After its electrical test, each eight-port module gets a mark on its lower long side. It should also show if the cover has been off since. That side is nearly flat: the housing's wall reaches 5.8 mm forwards from the joint with the cover, and the cover 7.5 mm rearwards. At mid-length a cover latch sits in an opening 10.4 mm wide; the next openings begin 62.7 mm from the middle. Once the module is in the panel, a steel flange may stand only 0.75 mm away. Dry rooms, -10 to 60 °C, no load. 120,000 a year.

A self-adhesive PET film, 0.1 mm thick, takes print, fits easily in the 0.75 mm beside the flange and stands 60 °C. It is cut on a steel-rule die, the cheapest tool for a plain outline.

The size follows from the second job. At 36 mm long, centred on the latch, it bridges the 10.4 mm opening and still has 12.8 mm to stick to on each side. At 8 mm wide it can lie across the joint and hold to both housing and cover, so the cover cannot come off without lifting it. Plain PET would peel off whole and could be pressed back unseen, so the film must be the tamper-evident kind, which splits when lifted and leaves a fine pattern behind. Corners of 2 mm radius are slower to peel than square ones.

The part in CadQuery (millimetres):

```python
"""Test sticker."""

import cadquery as cq

FILM = 0.1
TEST = (36, 8, 2)
size = TEST
thickness = FILM

length, width, radius = size

result = (
    cq.Workplane("XY")
    .rect(length, width)
    .extrude(thickness)
    .edges("|Z")
    .fillet(radius)
)
```
